Carries one syringe pump: valve and syringe in front, drives behind. Datum: x from the syringe's axis, z from the bench, in mm.

- Screwed to a bulkhead from the front: M4 at (±26; 116, 358). The bulkhead is open from z = 124 to 350. Neighbouring plates stand at 63.5 pitch.
- A 10 mm pin passes through and travels from z = 162 to 222.
- Valve in front and motor adapter behind, both with 14 mm spigots, 2 and 3 long, on one axis at (0, 327.5). Valve: M2 at ±11. Adapter: M3 at ±23.
- Behind: guide rail, M3 at x = 17, z = 146 to 246 every 20; photocell, M3 (−27.5 and −8.5, 228); motor bracket, M4 (±13, 293).
- Peak thrust 190 N, between the syringe, 25 in front of the bulkhead's face, and the lead screw, 30 behind it.
- DMF may drip on the front.
- 120 a year.

Syringe and lead screw pull against each other 55 mm apart, so the plate sees up to 190 × 0.055 = 10.5 N m. It is 10 mm thick. The moment enters through the rail, on one side of the pin's slot. Even if that side bears it alone, 23 mm of width remain there, less a rail hole, and the stress is at most 10,500 / (23 × 10² / 6) = 27 N/mm². That is little for aluminium 6061-T6. The thrust stays within the plate, and the bulkhead only carries the weight.

The outline, 63 × 254 mm, leaves 0.5 mm to the next plate and covers the bulkhead's opening by 14 mm above and below. The slot is 11 mm wide, so the pin has 0.5 mm on each side.

One reamed bore of 14 mm takes both spigots, 5 mm of its 10 mm length, so valve and motor share an axis without adjustment.

Rail, photocell, adapter and bracket are screwed into blind threads from behind. At least 1.2 mm of metal stays closed in front of them, so drips find no way in there. The plate is laser-cut, then drilled, tapped and coated on its front.

CAD program (OpenSCAD, mm):

```openscad
// Pump plate.

$fn = 96;
eps = 0.01;

SIDES = [-1, 1];
PITCH = [[2, 0.4], [3, 0.5], [4, 0.7], [5, 0.8], [6, 1]];
CLEAR = 4.5;
BULKHEAD = 455;
BAY_W = 63;
BAY_BOTTOM = 110;
BAY_TOP = 364;
BAY_T = 10;
BAY_SCREWS = [for (s = SIDES, z = [BAY_BOTTOM + 6, BAY_TOP - 6]) [s * 26, z]];
VALVE_Z = 327.5;
VALVE_SCREWS = 11;
PIN_Z = 222;
PIN_D = 10;
STROKE = 60;
BRACKET_Z = 257;
BRACKET_SCREWS = [for (s = SIDES) [s * 13, BRACKET_Z + 36]];
PUMP_RAIL_X = 17;
PUMP_RAIL_Z = 196;
PUMP_RAIL_L = 110;
PUMP_CELL = [-18, 228];
VALVE_PILOT = 14;
ADAPTER_SCREWS = [for (s = SIDES) [s * 23, VALVE_Z]];
GUIDE_PITCH = 20;
CELL_PITCH = 19;

function rail_holes(length) =
    let (n = floor((length - 10) / GUIDE_PITCH) + 1)
    [for (i = [0 : n - 1]) (i - (n - 1) / 2) * GUIDE_PITCH];

RAIL_SCREWS = [for (z = rail_holes(PUMP_RAIL_L)) [PUMP_RAIL_X, PUMP_RAIL_Z + z]];
CELL_HOLES = [for (s = SIDES) PUMP_CELL + [s * CELL_PITCH / 2, 0]];

module holes(places, d) {
    for (p = places) translate(p) circle(d = d);
}

// A blind thread, with two pitches of core hole and the drill's point below it.
module tap(places, d, depth) {
    pitch = lookup(d, PITCH);
    core = d - pitch;
    end = depth + 2 * pitch;
    for (p = places)
        translate([p[0], p[1], 0])
            rotate_extrude()
                polygon([
                    [0, -eps], [d / 2, -eps], [d / 2, depth],
                    [core / 2, depth], [core / 2, end], [0, end + 0.3 * core]
                ]);
}

module blank_profile() {
    difference() {
        translate([-BAY_W / 2, BAY_BOTTOM])
            offset(r = 1) offset(delta = -1)
                square([BAY_W, BAY_TOP - BAY_BOTTOM]);
        holes(BAY_SCREWS, CLEAR);
    }
}

module plate_profile() {
    difference() {
        blank_profile();
        hull() holes([[0, PIN_Z - STROKE], [0, PIN_Z]], PIN_D + 1);
        holes([[0, VALVE_Z]], VALVE_PILOT);  // one reamed bore centres both the valve and its motor
        holes([for (s = SIDES) [s * VALVE_SCREWS, VALVE_Z]], 2);
    }
}

// Drawn in x and z from the back face; depth runs toward the front.
translate([0, BULKHEAD, 0])
    rotate([90, 0, 0])
        difference() {
            linear_extrude(height = BAY_T) plate_profile();
            tap(concat(RAIL_SCREWS, CELL_HOLES), 3, 6);
            tap(ADAPTER_SCREWS, 3, 7);
            tap(BRACKET_SCREWS, 4, 6);
        }
```
